- Swinging mast that carries a water hose up from a robot's centre and out beyond its tracks.
- Datum: the tube's lower end on the swing axis, 220 mm above the glass.
- Lower end: goes over a 27.8 mm stub, 50 long, on a 32 mm shoulder. Two opposite M4 threads lie 15 mm up.
- Outer end: takes a hose inlet with a 27.8 mm stub, 36 long, and the same threads 15 mm in. The inlet is 36 mm across and adds 30 in length.
- The inlet must end more than 500 mm from the axis. What stands below reaches 150 mm above the datum; the inlet may reach 380, as the robot may stand 600 high.
- Loads at the inlet: 100 N down together with 400 N outwards; water at 10 bar inside.
- Outdoors, rough use.
- Quantity: 100 a year.

A single bent tube has no joint to leak between its ends. I choose 6061, 32 × 2, which fits both stubs with 0.1 mm all round for adhesive. It is bent as T4 on a mandrel, then aged to T6, as the hard tube would risk cracking.

It rises 218 mm, turns through 87° ± 0.5° on a radius of 110, and runs out 460. Its end is 564 from the axis and 352 up. With the inlet the mast reaches 594 out and stays under 380, so it clears everything below without lengthening the lever for nothing. Its top lies at 371, and at 376 at most. A bend of 86° would put it at 379.9 and leave nothing for the tolerance: half a degree too little would lift it 4 mm over the limit.

The weakest place is just above the lower stub. There 400 N × 0.30 m and 100 N × 0.58 m add to 178 N m, and 1,331 mm³ of section modulus gives 134 MPa against about 240. The water adds only some 7 MPa.

Holes of 4.5 for the M4 screws lie square to the plane of the bend. Both mouths are chamfered to lead the stubs in.

The model, in CadQuery:

```python
"""Mast tube."""

import math
import cadquery as cq

MAST_SCREW_AT = 15
MAST_MOUTH = 29.6
MAST_D = 32
MAST_WALL = 2
MAST_RISE = 218
MAST_BEND_R = 110
MAST_BEND = 87  # within 0.5, so that the inlet's top stays under 380
MAST_ARM = 460
CLEAR = {3: 3.4, 4: 4.5, 5: 5.5, 6: 6.6, 8: 9}


def sin(degrees):
    return math.sin(math.radians(degrees))


def cos(degrees):
    return math.cos(math.radians(degrees))


MAST_WAY = cq.Vector(sin(MAST_BEND), 0, cos(MAST_BEND))
MAST_KNEE = cq.Vector(MAST_BEND_R * (1 - cos(MAST_BEND)), 0, MAST_RISE + MAST_BEND_R * sin(MAST_BEND))
MAST_TIP = MAST_KNEE + MAST_WAY * MAST_ARM

path = (
    cq.Workplane("XZ")
    .moveTo(0, 0)
    .lineTo(0, MAST_RISE)
    .tangentArcPoint((MAST_KNEE.x, MAST_KNEE.z), relative=False)
    .lineTo(MAST_TIP.x, MAST_TIP.z)
    .wire()
)
tube = cq.Workplane("XY").circle(MAST_D / 2).circle(MAST_D / 2 - MAST_WALL).sweep(path)

tip = MAST_TIP - MAST_WAY * MAST_SCREW_AT
screws = (
    cq.Workplane("XZ")
    .pushPoints([(0, MAST_SCREW_AT), (tip.x, tip.z)])
    .circle(CLEAR[4] / 2)
    .extrude(MAST_D, both=True)
)
tube = tube.cut(screws)

for end, way in ((cq.Vector(0, 0, 0), cq.Vector(0, 0, 1)), (MAST_TIP, MAST_WAY * -1)):  # leads the stubs in
    tube = tube.cut(cq.Workplane(obj=cq.Solid.makeCone(MAST_MOUTH / 2, 0, MAST_MOUTH / 2, end, way)))

result = tube
```
